This is the floor of a cabinet frame, 600 mm wide and 500 mm deep. Positions are from its centre, x right and y to the rear; heights are from its underside.

- Four uprights, 40 x 40 mm, stand on its corners with 736 N each.
- M12 plinth bolts: (±243, ±194).
- A gland plate, 300 x 110 mm, lies on it at y 185, held by 5.5 mm tapping screws at x 0 and ±140, y 139 and 231. Two glands hang in it: at x -62.5, 68 mm across flats front to rear, and at x 87.5, 25 mm.
- Air rises through a mat, 400 x 86 mm, at y -199; M6 thumb screws at x ±216 hold its frame.
- Gaskets press on the frame's outside: the door's at 15 to 26 mm height, the panels' at 5 to 13 mm.

A 2.5 mm probe must not enter. Build 150 a year.

The floor has to join four uprights, seal on all sides and still let air in. I cut it from 2 mm DC01, fold it, weld it into the frame and powder coat the whole.

Between the uprights the edges are folded up into rims 40 mm high, flush with the uprights' outsides, so every gasket meets a flat face. The bend's outer radius is 4 mm, and the lowest gasket begins at 5 mm. The rims end 1 mm short of the uprights, a gap that the weld closes.

Air enters through 178 slots of 2.4 x 36 mm, just too narrow for the probe. They open 178 x 2.4 x 36 = 15,400 mm², and the mat overlaps their field by 5 mm all round.

The window for the glands is 260 x 72 mm. It clears the large gland's flats by 2 mm and leaves the gland plate a lap of 19 mm or more. Holes are 13.5 mm for the plinth bolts, 4.4 mm for tapping screws and 8.7 mm for the thumb screws' clinch nuts.

CAD program (CadQuery, mm):

```python
"""Floor pan."""

import cadquery as cq

SHEET = 2  # frame, door, panels, plinth, rails, shelves
CLEAR = {3: 3.4, 4: 4.5, 5: 5.5, 6: 6.6, 8: 9, 10: 11, 12: 13.5}
PILOT = 4.4
CLINCH_HOLE = 8.7  # M6 clinch nut
WIDTH = 600
DEPTH = 500
CORNER_BOLT = (243, 194)
POST = 40  # section of the uprights and rim of the pans
FLOOR_SLOTS, FLOOR_SLOT_L = (89, 2), 36  # air rises through them, just inside the door
FLOOR_MAT_Y = -199
MAT_SCREW_X = 216
GLAND_WINDOW = (260, 72)
GLAND_Y = 185
GLAND_SCREWS = [(x, y) for x in (-140, 0, 140) for y in (-46, 46)]
VENT_SLOT = 2.4
GUARD_WEB = 2


def corners(x, y):
    return [(i * x, j * y) for i in (-1, 1) for j in (-1, 1)]


def pad(w, h, r, t, at=(0, 0)):
    """A rounded rectangle of thickness t, standing on z = 0."""
    return (
        cq.Workplane("XY")
        .box(w, h, t, centered=(True, True, False))
        .edges("|Z")
        .fillet(r)
        .translate((*at, 0))
    )


def fold(plane, reach, length):
    """A rim at the plus end of a plane's first axis, bent up from the floor to an inside radius of the sheet's thickness."""
    t = SHEET
    return (
        cq.Workplane(plane)
        .moveTo(reach - 3 * t, 0)
        .lineTo(reach - 2 * t, 0)
        .tangentArcPoint((reach, 2 * t), relative=False)
        .lineTo(reach, POST)
        .lineTo(reach - t, POST)
        .lineTo(reach - t, 2 * t)
        .tangentArcPoint((reach - 2 * t, t), relative=False)
        .lineTo(reach - 3 * t, t)
        .close()
        .extrude(length / 2, both=True)
    )


def frame_pan():
    """The frame's floor: its outer face on z = 0, a rim folded between each two uprights. The root gaps at the rims' ends are welded shut."""
    t = SHEET
    pan = pad(WIDTH, DEPTH, 2 * t, t)
    for plane, reach, length in (("YZ", DEPTH / 2, WIDTH - 2 * POST), ("XZ", WIDTH / 2, DEPTH - 2 * POST)):
        relief = (
            cq.Workplane(plane)
            .pushPoints([(s * (reach - 1.5 * t), t / 2) for s in (-1, 1)])
            .rect(3 * t, t)
            .extrude(length / 2, both=True)
        )
        rim = fold(plane, reach, length - t)
        pan = pan.cut(relief).union(rim).union(rim.rotate((0, 0, 0), (0, 0, 1), 180))
    return pan


vents = (
    cq.Workplane("XY", origin=(0, FLOOR_MAT_Y, 0))
    .rarray(VENT_SLOT + GUARD_WEB, FLOOR_SLOT_L + 2 * GUARD_WEB, *FLOOR_SLOTS)
    .rect(VENT_SLOT, FLOOR_SLOT_L)
    .extrude(SHEET)
)

result = (
    frame_pan()
    .cut(pad(*GLAND_WINDOW, 8, SHEET, (0, GLAND_Y)))
    .cut(vents)
    .pushPoints([(s * MAT_SCREW_X, FLOOR_MAT_Y) for s in (-1, 1)])
    .circle(CLINCH_HOLE / 2)
    .cutBlind(SHEET)
    .pushPoints([(x, GLAND_Y + y) for x, y in GLAND_SCREWS])
    .circle(PILOT / 2)
    .cutBlind(SHEET)
    .pushPoints(corners(*CORNER_BOLT))
    .circle(CLEAR[12] / 2)
    .cutBlind(SHEET)
)
```
